I need a spur gear that sits between two equal gears of 66 teeth, module 0.7, 20 degree pressure angle, 1.5 mm thick. Both lie 46.55 mm from its axis, one on each side. One is fixed and our gear rolls round it on a swinging arm. Per turn of the arm it must make 66/67 of a turn relative to the arm, because another train takes its speed from it.

It is riveted on a collet with a 6.03 mm knurled seat and a 10 mm shoulder; the riveted lip is 7 mm across. If someone blocks the model, a tooth carries about 13 N. Backlash should be 0.05 to 0.15 mm in each mesh. The works are on show, so it should look like clockwork. Yearly need: 100.

The speed asks for 67 teeth, and 0.7 × (66 + 67) / 2 = 46.55 mm fits the centres without any profile shift.

I use 1.5 mm brass C260, laser-cut with its arms, reamed to 6 mm and then hobbed. The wheel is flat, so the hob runs out freely on both sides. A blocked tooth sees about 13 / (1.5 × 0.7 × 0.42) = 29.5 MPa, which is low for brass.

The outside is 48.1 mm, 0.2 less than the full tooth height would give, which leaves about 0.28 mm between the tips and the neighbours' roots. The teeth are 0.04 mm thin; with the same on the mating gear that makes 0.08 mm of backlash.

Four arms, 6.5 mm wide, open the wheel up. The rim is 3.3 mm deep under the teeth and stays stiff while they are cut. The 16 mm hub gives the collet's 10 mm shoulder a full seat.

The model, in FreeCAD:

```python
"""Idler wheel."""

from math import acos, cos, pi, radians, sin, tan
import FreeCAD as App
import Part
from FreeCAD import Vector

MODULE, PRESSURE, BACKLASH = 0.7, 20, 0.04
YEAR_TEETH = 66
IDLER_TEETH = YEAR_TEETH + 1
TOPPING = 0.2  # off the diameter of the laser-cut wheel blanks, so that their tips clear the roots
IDLER_D = MODULE * (IDLER_TEETH + 2) - TOPPING
WHEEL_T = 1.5
WHEEL_BORE = 6
YEAR_ARMS = (4, 6.5, 16, 38.5)


def teeth(count, outside):
    """Involute gear outline with a tooth on +x."""
    pitch_r = MODULE * count / 2
    base_r, root_r = pitch_r * cos(radians(PRESSURE)), pitch_r - MODULE * 1.25
    thick = MODULE * pi / 2 - BACKLASH
    tip = outside / 2
    middle = (root_r + tip) / 2

    def involute(r):
        angle = acos(base_r / r)
        return tan(angle) - angle

    def polar(r, angle):
        return Vector(r * cos(angle), r * sin(angle), 0)

    def flank(r, side, turn):
        return polar(r, turn + side * (thick / 2 / pitch_r + involute(pitch_r) - involute(r)))

    step = 2 * pi / count
    outline = []
    for n in range(count):
        turn = n * step
        outline += [
            Part.Arc(flank(root_r, -1, turn), flank(middle, -1, turn), flank(tip, -1, turn)),
            Part.Arc(flank(tip, -1, turn), polar(tip, turn), flank(tip, 1, turn)),
            Part.Arc(flank(tip, 1, turn), flank(middle, 1, turn), flank(root_r, 1, turn)),
            Part.Arc(flank(root_r, 1, turn), polar(root_r, turn + step / 2), flank(root_r, -1, turn + step)),
        ]
    return Part.Wire([arc.toShape() for arc in outline])


def windows(arms, width, hub_d, rim_d):
    """The openings between the arms of a wheel."""
    openings = Part.makeCylinder(rim_d / 2, WHEEL_T).cut(Part.makeCylinder(hub_d / 2, WHEEL_T))
    arm = Part.makeBox(rim_d / 2 + 2, width, WHEEL_T, Vector(-1, -width / 2, 0))
    for n in range(arms):
        openings = openings.cut(arm.rotated(Vector(0, 0, 0), Vector(0, 0, 1), 360 * n / arms))
    rounded = []
    for opening in openings.Solids:
        upright = [edge for edge in opening.Edges if edge.BoundBox.ZLength > WHEEL_T / 2]
        rounded.append(opening.makeFillet(0.8, upright))
    return Part.makeCompound(rounded)


wheel = (
    Part.Face(teeth(IDLER_TEETH, IDLER_D))
    .extrude(Vector(0, 0, WHEEL_T))
    .cut(windows(*YEAR_ARMS))
    .cut(Part.makeCylinder(WHEEL_BORE / 2, WHEEL_T))
)

result = wheel
Part.show(result)
```
